Floor pan of a 55 g toy that a fan sucks on to walls. It carries everything else. Millimetres: x from the middle, y rearward, z from the surface.

- Wheels: 18 dia, x ±18.3–22.3, axis y7.5 z9.
- Gear cases: x ±11.6–18, y −0.3–15.3; lid feet x ±17.3–18, y −1.9–16.9.
- Impeller: 28 dia, axis y27.5, vanes from z5.2.
- 1.4 screws, seats: gear units (±20,−12.5) z11.1; fan frame (±20,27.5), (0,10.3) z10.5; board (0.4,73.9), (15.4,73.9), (−15,63) z11.2, rests (±9.7,51.5); shell (±22.5,57.5) and, through the neck's post, (0,−36) z20.
- Board's switch (−7.5,71.5), USB (7.5,71.5), lamp (14.5,71.3).
- Leg axles: 5.2 dia, y−6.5 and 21.5, z12.
- Left rod: x22.6–24, passes forward above z9.6.
- Neck hub: bore 5, y−36, from z12.5.
- Cell: 31.5×20, centre (−0.8,−11.3).
- Skirts: stuck at z1.8, creases x±25.6, y−20.5 and 45.5.
- Shell rim: mostly z19.
- Suction 2.6 N; keep out 5.6 mm fingers.
- Straight-opening mould; 200,000 yearly.

The skirts need a flat belly, and everything inside goes in from above, so the chassis is an open tray, moulded in ABS with 0.9 mm walls.

Under the impeller the floor rises into a bell mouth with a 15 mm inlet. Three ribs, 2.7 mm deep, cross it and leave room for no more than a 4.4 mm circle. The flanks stand to z 14.5, which leaves 4.5 mm below most of the shell's rim.

The mould has no side cores. The leg bearings are therefore half rounds that open upward, and the air leaves through slots that do the same, 2.1 mm wide at the sill.

Bosses are 3 mm across with 1.1 mm pilots and a cove at the foot. Ribs tie those of the gear units to the flanks.

Two skids under the tail touch the surface. A third, under the neck, stands 1 mm clear and touches only when the wheels have given 0.64 mm.

The two windows that save weight in the bay's floor are 8 × 13.2 mm. Open, they would let a 5.6 mm finger in, with 2.4 mm to spare, so each has a 0.9 mm bar down the middle of its length, which leaves gaps of 3.55 mm.

A finger could also get in under the shell's tail, which is open below and lets air out: a rear wall that stopped at z 9 would be at least 14 mm below the shell's roof. So it follows the roof, up to z 26.4 in the middle, and comes within 4.5 mm of the shell's inside. Along 45 mm that still leaves the air some 190 mm2, against 177 in the inlet. Beside it, flanks at z 9 would be 6 mm below a rim that is at z 15 there; they stay at z 12, which leaves 3 mm. The higher walls add about 0.7 g.

The model, in CadQuery:

```python
"""Chassis."""

from math import atan2, cos, degrees, radians, sin, sqrt, tan
import cadquery as cq

WALL = 0.9
CASE_WALL = 0.7
DRAFT, SHUT_OFF = 1.5, 4  # of walls; of the edges of windows and steps, beside which the halves of a mould shut on each other
COVE = 0.5  # radius of the inside corners between the walls of chassis, head and back shell
PLAY = 0.2  # running fits, on the diameter
WHEEL_Y, WHEEL_D = 7.5, 18
WHEEL_Z = WHEEL_D / 2
HIP_SPAN, HIP_Z = 14, 12  # the middle and rear legs rock about cross axes before and behind the wheels
MIDDLE_Y, REAR_Y = WHEEL_Y - HIP_SPAN, WHEEL_Y + HIP_SPAN
NECK_Y = -36  # thorax, head and front legs swing about an upright axis here
FAN_Y = WHEEL_Y + 20
PILOT_D = 1.1
PILOT_DEEP = 4.8
CLEAR_D = 1.6
PILLAR_D = 3
SHELL_POSTS, WELL_TOP = [(22.5, 57.5), (-22.5, 57.5)], 20
BELLY_Z, CHASSIS_TOP, BAY_Z, TRANSOM_Z = 1.8, 14.5, 4.5, 9
FLOOR_Z = BELLY_Z + WALL
CHASSIS_X, BULKHEAD_Y = 26.9, -24.5
TRAY = [(0, -40.8), (4.8, -40.8, 3.5), (4.8, BULKHEAD_Y, 1), (24.9, BULKHEAD_Y, 1.6), (CHASSIS_X, -19, 2), (CHASSIS_X, 52, 0.8), (29.3, 55, 1), (27.5, 78.5, 8), (0, 78.5)]
HOLD, NECK_BOX = [(0, BULKHEAD_Y), *TRAY[3:]], [*TRAY[:2], (TRAY[2][0], BULKHEAD_Y + WALL, 1.6), (0, BULKHEAD_Y + WALL)]  # behind and before the bulkhead
KEEL = [(-45, 8), (-33, 8), (BULKHEAD_Y, 3.6), (-21.5, BELLY_Z), (46.5, BELLY_Z), (52, BAY_Z), (75.5, BAY_Z), (84, 10)]  # y, z
KEEL_BLEND, BILGE_R = 0.8, 1  # size of the keel's corners; outside radius between floor and walls
GUNWALE = [(-55, HIP_Z), (-30.5, HIP_Z), (-25.5, CHASSIS_TOP + 0.2), (48.5, CHASSIS_TOP + 0.2), (51.5, HIP_Z), (95, HIP_Z)]  # the walls of the neck and of the bay are lower
TRANSOM = [(22.5, 18.4), (18, 21.1), (10, 24.2), (3, 26.4)]  # x, z: the rear wall's top follows the shell's roof, and keeps fingers out under the tail
OUTLETS, OUTLET_Y, OUTLET_PITCH, OUTLET = 4, 39.5, 4.5, (2.1, 5)  # the air leaves through these slots and under the tail: width, height of the sill
BAY_WINDOW = (22, 67.6, 8, 13.2)  # saves weight: x, y, width, length; a bar down its middle keeps fingers out
VENTS, VENT_W, VENT_PITCH, VENT_FROM = 7, 4.1, 5.2, 53  # under the board
VENT_L, OUTER_VENT_L = 15.5, 7  # the outer two end short of the board's side screw
GUARD_H, GUARD_R = 2.7, 11.5  # ribs across the inlet
SKIDS, SKID = [(0, -30, 1), (17, 74, 0), (-17, 74, 0)], (1, 2.4, 8)  # x, y, height of the tip above the surface; width, length at the tip and at the root
NECK_D, NECK_FOOT = 4.8, 12.5  # the neck's hub turns on a post of the chassis and one of the back shell, which a screw draws together
TILLER_BAR = (9.6, 12.1)
JOURNAL_D = 5.2
ROD_X = (22.6, 24)
END_FLOAT = 0.15
CASE_Z, LID_Z = 11.6, 17.3
CASE_FOOT = 7.8
LID_FOOT = 9.4
EAR_X = 20
EAR_SPAN = FAN_Y - WHEEL_Y
WHEEL_X = (18.3, 22.3)
WHEEL_GAP = 0.35
IMPELLER_D = 28
INLET_D = 15
SHROUD_Z = 4.6
FRAME_Z = 10.5
FRAME_ARMS = [(EAR_X, 0), (EAR_X, 180), (17.2, 270)]
FRAME_WALL = 0.6
EAR_Z = FRAME_Z + FRAME_WALL  # the gear units' rear ears lie on the frame's arms
CELL = (31.5, 20, 6)
CELL_Y = -11.3
CELL_X, CELL_CAP = -0.8, 4.5  # the pouch lies clear of the middle legs' axles; length of its thinner end, the protection board
CELL_RIB_L, CELL_RIB_TOPS = 4, (4.5, 6)  # a rib at each end of the pouch keeps it there; the low one passes under the protection board
BOARD_Y = 63
BOARD_Z = 11.2
BOARD_HOLES, BOARD_RESTS = [(0.4, 10.9), (15.4, 10.9), (-15, 0)], [(9.7, -11.5), (-9.7, -11.5)]  # two screws flank the charging socket; ribs stand under the headers
SWITCH_AT, USB_AT, CHARGE_LAMP_AT = (-7.5, 8.5), (7.5, 8.5), (14.5, 8.3)  # under the board
SWITCH_LEVER = (2, 1.5, 4)
SWITCH_STEP = 2
USB_WINDOW = (9.6, 3.8)


def slope(angle):
    return tan(radians(angle))


def whole(half):
    """The symmetric outline of a left half."""
    return [*half, *[(-p[0], *p[1:]) for p in reversed(half) if p[0]]]


def inset(outline, by):
    """An anticlockwise outline, drawn in by so much. Points in line with their neighbours drop out."""
    result = []
    for before, point, after in zip([outline[-1], *outline], outline, [*outline[1:], outline[0]]):
        here = cq.Vector(point[:2])
        a, b = (here - cq.Vector(before[:2])).normalized(), (cq.Vector(after[:2]) - here).normalized()
        turn = a.cross(b).z / (1 + a.dot(b))
        if abs(turn) > 1e-6:
            moved = here + cq.Vector(-a.y - b.y, a.x + b.x) * (by / (1 + a.dot(b)))
            size = point[2] if len(point) > 2 else 0
            result.append((moved.x, moved.y, size and max(size - by * turn, 0.15)))
    return result


def ring(corners, sizes):
    """A closed wire through corners in space, each blended over its size."""
    ends = []
    for before, here, after, size in zip([corners[-1], *corners], corners, [*corners[1:], corners[0]], sizes):
        ends.append([here + (to - here).normalized() * min(size, 0.47 * (to - here).Length) for to in (before, after)])
    edges = []
    for (enter, leave), here, size, (following, _) in zip(ends, corners, sizes, [*ends[1:], ends[0]]):
        edges += [cq.Edge.makeBezier([enter, here, leave])] if size else []
        edges.append(cq.Edge.makeLine(leave, following))
    return cq.Wire.assembleEdges(edges)


def level(outline, z, by=0.0):
    """The outline as a wire at height z."""
    points = inset(outline, by)
    return ring([cq.Vector(x, y, z) for x, y, _ in points], [p[2] for p in points])


def tower(outline, z, z0, z1, draft=DRAFT, by=0.0):
    """A drafted prism from z0 to z1 that has the outline at height z; it narrows upward if the draft is positive."""
    return cq.Workplane(obj=cq.Solid.makeLoft([level(outline, end, by + (end - z) * slope(draft)) for end in (z0, z1)], True))


def box(x0, x1, y0, y1, size=0):
    return [(x0, y0, size), (x1, y0, size), (x1, y1, size), (x0, y1, size)]


def together(parts):
    """Several bodies on one stack."""
    return cq.Workplane().newObject([solid for part in parts for solid in part.solids().vals()])


def post(x, y, z0, z1, d, draft=1.0):
    """A round post or core pin, d across at z1, that widens toward z0."""
    height, base, way = abs(z1 - z0), cq.Vector(x, y, z0), cq.Vector(0, 0, z1 - z0)
    grown = d / 2 + height * slope(draft)
    return cq.Workplane(obj=cq.Solid.makeCone(grown, d / 2, height, base, way) if draft else cq.Solid.makeCylinder(d / 2, height, base, way))


def under(edge, along, reach=60, lean=0, blend=0):
    """All that lies below an edge line, which runs along "x" or "y"; its two ends may lean, and its corners be blended."""
    points = [*edge, *[(a + way * (z + 30) * slope(lean), -30) for (a, z), way in ((edge[-1], 1), (edge[0], -1))]]
    corners = [cq.Vector(a, -reach, z) if along == "x" else cq.Vector(-reach, a, z) for a, z in points]
    way = cq.Vector(0, 2 * reach, 0) if along == "x" else cq.Vector(2 * reach, 0, 0)
    return cq.Workplane(obj=cq.Solid.extrudeLinear(ring(corners, [blend] * len(corners)), [], way))


def rounded(body, radius):
    """A drafted body with the edges round its bottom filleted."""
    edges = [edge for face in body.faces().vals() if face.normalAt().z < -0.5 for edge in face.Edges()]
    return body.newObject([edge for edge in edges if sum(edge.isSame(other) for other in edges) == 1]).fillet(radius)


def tray(wall=0.0, top=CHASSIS_TOP, outline=TRAY):
    """The outside of the chassis; with a wall, the room in it or in a part of it."""
    inner = inset([*KEEL, (KEEL[-1][0], 30), (KEEL[0][0], 30)], wall)[:-2]
    keel = [(y + 0.3 * wall * (1 if y < 0 else -1), z) for y, z, _ in inner]  # the slopes carry neck and bay, and are a little thicker
    return tower(whole(outline), HIP_Z, 0, top, -1, wall).cut(under(keel, "y", blend=KEEL_BLEND))


def chassis_notches():
    """Half bearings for the legs' axles, air outlets, the left rod's guide, and all above the lower walls."""
    r, (width, sill), top = (JOURNAL_D + PLAY) / 2, OUTLET, CHASSIS_TOP + 2
    flare = (top - sill) * slope(SHUT_OFF)
    notches = cq.Workplane("YZ", origin=(-CHASSIS_X - 3, 0, 0))
    for y in (MIDDLE_Y, REAR_Y):
        notches = (
            notches.moveTo(y - r, HIP_Z)
            .threePointArc((y, HIP_Z - r), (y + r, HIP_Z))
            .lineTo(y + r + 1.2, top)
            .lineTo(y - r - 1.2, top)
            .close()
        )
    for k in range(OUTLETS):
        y = OUTLET_Y + (k - (OUTLETS - 1) / 2) * OUTLET_PITCH
        notches = notches.polyline([(y - width / 2, sill), (y + width / 2, sill), (y + width / 2 + flare, top), (y - width / 2 - flare, top)]).close()
    guide = box(ROD_X[0] - 2 * END_FLOAT, ROD_X[1] + 2 * END_FLOAT, BULKHEAD_Y - 1, BULKHEAD_Y + 2)
    lower = [tower(outline, HIP_Z, TRANSOM_Z - 1, top, -3).cut(under(GUNWALE, "y")) for outline in (box(-8, 8, -50, BULKHEAD_Y), box(-50, 50, OUTLET_Y + 8, 94))]
    return (
        notches.extrude(2 * (CHASSIS_X + 3))
        .intersect(tower(box(-CHASSIS_X - 0.3, CHASSIS_X + 0.3, -20, 60), sill, sill - 1, top + 1, -SHUT_OFF))
        .cut(cq.Workplane().box(2 * CHASSIS_X - 4, 200, 40))
        .union(tower(guide, TILLER_BAR[0], TILLER_BAR[0] - 0.4, top, -SHUT_OFF))
        .union(together(lower))
    )


def transom():
    """The high part of the rear wall, rooted in the wall below from TRANSOM_Z. It stands 0.05 further out, so no faces coincide and it still leaves the mould."""
    outside, inside = (tower(whole(HOLD), HIP_Z, TRANSOM_Z - k, 30 + k, -1, k * WALL - 0.05) for k in (0, 1))
    return outside.cut(inside).intersect(under(whole(TRANSOM)[::-1], "x", 6, SHUT_OFF).translate((0, 80, 0)))


def frame_feet():
    return [(length * cos(radians(turn)), FAN_Y + length * sin(radians(turn))) for length, turn in FRAME_ARMS]


def on_board(at, z=0.0):
    return (at[0], BOARD_Y + at[1], BOARD_Z + z)


def rib(start, end, z0, z1):
    """A rib of the chassis, from one point of the floor to another."""
    along = cq.Vector(end) - cq.Vector(start)
    bar = tower(box(0, along.Length, -WALL / 2, WALL / 2), z1, z0, z1, 0.6)
    return bar.rotate((0, 0, 0), (0, 0, 1), degrees(atan2(along.y, along.x))).translate((start[0], start[1], 0))


def pillar(x, y, z, d):
    """A boss of the chassis, d across at its top z, with a cove at its foot."""
    floor = WALL + (BAY_Z if y > VENT_FROM else BELLY_Z)
    r = d / 2 + (z - floor) * slope(0.5)
    points = [(0, floor - 0.2), (r + COVE + 0.02, floor - 0.2), (r + COVE + 0.02, floor), (r, floor), (d / 2, z), (0, z)]
    outline = cq.Sketch().polygon([*points, points[0]]).vertices(cq.selectors.NearestToPointSelector((r, floor, 0))).fillet(COVE)
    return cq.Workplane("XZ", origin=(x, y, 0)).placeSketch(outline).revolve(360, (0, 0, 0), (0, 1, 0))


def skid(x, y, z):
    width, tip, root = SKID
    rows = [(z, width / 4, tip / 4), (z + 0.3, width / 2, tip / 2), (KEEL[0][1] + WALL, width / 2 + 0.1, root / 2)]  # height, half width, half length
    return cq.Workplane(obj=cq.Solid.makeLoft([level(box(x - w, x + w, y - length, y + length, 0.8 * w), up) for up, w, length in rows], True))


def wells(wall=0.0):
    """The hollow posts that the back shell is screwed to; with a wall, the rooms in them."""
    return [post(x, y, 0, WELL_TOP - wall, NECK_D - 2 * wall, 0.5) for x, y in (*SHELL_POSTS, (0, NECK_Y))]


def guard():
    """Three deep ribs across the inlet, which bear a thumb."""
    bar = tower(box(-GUARD_R, GUARD_R, -WALL / 2, WALL / 2), SHROUD_Z - GUARD_H, SHROUD_Z - GUARD_H, SHROUD_Z, -1)
    bar = bar.cut(under([(-GUARD_R - 1, SHROUD_Z - 0.4), (-INLET_D / 2, SHROUD_Z - GUARD_H - 0.01), (INLET_D / 2, SHROUD_Z - GUARD_H - 0.01), (GUARD_R + 1, SHROUD_Z - 0.4)], "x"))
    return [bar.rotate((0, 0, 0), (0, 0, 1), turn).translate((0, FAN_Y, 0)) for turn in (0, 60, 120)]


def bell_mouth(inlet, shroud):
    """The bell mouth under the impeller."""
    return (
        cq.Workplane("XZ", origin=(0, FAN_Y, 0))
        .moveTo(inlet, SHROUD_Z)
        .threePointArc((inlet + WALL * (1 - sqrt(0.5)), SHROUD_Z - WALL * sqrt(0.5)), (inlet + WALL, SHROUD_Z - WALL))
        .lineTo(shroud - 0.4, SHROUD_Z - WALL)
        .lineTo(shroud + 0.4, BELLY_Z)
        .lineTo(shroud + 2, BELLY_Z)
        .lineTo(shroud + 2, FLOOR_Z)
        .lineTo(shroud + 1.35, FLOOR_Z)
        .lineTo(shroud + 0.3, SHROUD_Z)
        .close()
        .revolve(360, (0, 0, 0), (0, 1, 0))
        .edges("%CIRCLE")
        .filter(lambda e: min(abs(e.radius() - r) for r in (shroud - 0.4, shroud + 1.35)) < 0.01)
        .fillet(COVE)
    )


def window(x, y, width, length, r):
    """A rounded opening through the floor of the bay."""
    return cq.Workplane("XY", origin=(x, y, BAY_Z - 0.1)).rect(width, length).extrude(WALL + 0.2).edges("|Z").fillet(r)


def make_chassis():
    inlet, shroud, core = INLET_D / 2, IMPELLER_D / 2 + 0.3, tray(WALL / 2, WELL_TOP + 1)
    ears = [(s * EAR_X, WHEEL_Y + t * EAR_SPAN) for t in (-1, 1) for s in (1, -1)]
    seats = [on_board(at)[:2] for at in BOARD_HOLES]
    bosses = [*[(*at, EAR_Z) for at in ears[:2]], *[(*at, FRAME_Z) for at in frame_feet()], *[(*at, BOARD_Z) for at in seats]]
    ribs = [rib((x, y), (x * 1.4, y), BELLY_Z, 7) for x, y in ears]  # tie the bosses to the walls
    ribs += [rib((x, y), (x, y + 6), BAY_Z, TRANSOM_Z) for x, y in seats[:2]]
    ribs += [rib((x, y - 1.2), (x, y + 1.2), BELLY_Z, z) for x, y, z in map(on_board, BOARD_RESTS)]
    ribs += [rib((-6, NECK_Y), (6, NECK_Y), BELLY_Z, NECK_FOOT), rib((0, NECK_Y), (0, BULKHEAD_Y + WALL / 2), BELLY_Z, NECK_FOOT)]  # brace the neck's post
    cell_ends = (CELL_X - CELL[0] / 2 + CELL_CAP - PLAY - WALL / 2, CELL_X + CELL[0] / 2 + PLAY + WALL / 2)
    ribs += [rib((x, CELL_Y - CELL_RIB_L), (x, CELL_Y), BELLY_Z, z) for x, z in zip(cell_ends, CELL_RIB_TOPS)]

    chassis = (
        rounded(tray(), BILGE_R)
        .cut(together([rounded(tray(WALL, 20, outline), COVE) for outline in (HOLD, NECK_BOX)]))
        .cut(chassis_notches())
        .union(transom())
        .cut(post(0, FAN_Y, 0, 3, 2 * shroud + 1.6, 0))
        .union(bell_mouth(inlet, shroud))
        .union(together([*guard(), *[skid(*at).cut(core) for at in SKIDS]]))
        .union(together([*[pillar(*at, PILLAR_D) for at in bosses], *[pillar(*at, WELL_TOP, NECK_D) for at in SHELL_POSTS]]))
        .union(together([part.intersect(core) for part in (*ribs, wells()[-1])]))
        .cut(together([*wells(WALL), *[post(x, y, z, z - PILOT_DEEP, PILOT_D, 0) for x, y, z in bosses]]))
        .cut(cq.Workplane("XY").pushPoints([*SHELL_POSTS, (0, NECK_Y)]).circle(CLEAR_D / 2).extrude(WELL_TOP))
    )

    # ribs that locate the gear units
    chassis = chassis.union(
        cq.Workplane("XY", origin=(0, WHEEL_Y, FLOOR_Z))
        .rarray(CASE_Z + LID_Z - 2, 2 * (CASE_FOOT + 0.1 + WALL / 2), 2, 2)
        .rect(2, WALL)
        .rarray(2 * (CASE_Z - 0.1 - WALL / 2), 2 * 5.5, 2, 2)
        .rect(WALL, 2)
        .rarray(2 * (LID_Z + CASE_WALL + 0.1 + WALL / 2), 2 * (LID_FOOT - 0.2), 2, 2)
        .rect(WALL, 1.6)  # keep the lids' feet shut, clear of the tyres
        .extrude(0.9)
    )

    slot_r = WHEEL_D / 2 + WHEEL_GAP
    slot_w = WHEEL_X[1] + WHEEL_GAP - LID_Z - CASE_WALL
    for x in (LID_Z + CASE_WALL, -WHEEL_X[1] - WHEEL_GAP):  # the slots hug the wheels, and leak through about 12 mm2 each
        at = (x, WHEEL_Y, WHEEL_Z)
        chassis = chassis.cut(cq.Workplane("YZ", origin=at).circle(slot_r).extrude(slot_w))
        chassis = chassis.cut(cq.Workplane("YZ", origin=at).rect(2 * sqrt(slot_r**2 - (WHEEL_Z - BELLY_Z - 0.4) ** 2), 2 * slot_r).extrude(slot_w))

    windows = [window(*on_board(SWITCH_AT)[:2], SWITCH_LEVER[0] + 2 * SWITCH_STEP + 1, SWITCH_LEVER[1] + 1, 0.4)]
    x, y, width, length = BAY_WINDOW
    windows += [window(s * x + t * (width + WALL) / 4, y, (width - WALL) / 2, length, 1) for s in (1, -1) for t in (1, -1)]  # on both sides of the bar
    for k in range(VENTS):
        length = VENT_L if 0 < k < VENTS - 1 else OUTER_VENT_L
        windows.append(window((k - VENTS // 2) * VENT_PITCH, VENT_FROM + length / 2, VENT_W, length, 1))
    sockets = (
        cq.Workplane("XY", origin=(0, 0, BAY_Z - 0.1))
        .pushPoints([on_board(USB_AT)[:2]])
        .slot2D(*USB_WINDOW)
        .pushPoints([on_board(CHARGE_LAMP_AT)[:2]])
        .circle(0.75)
        .extrude(WALL + 0.2)
    )
    return chassis.cut(together([*windows, sockets]))


result = make_chassis()
```
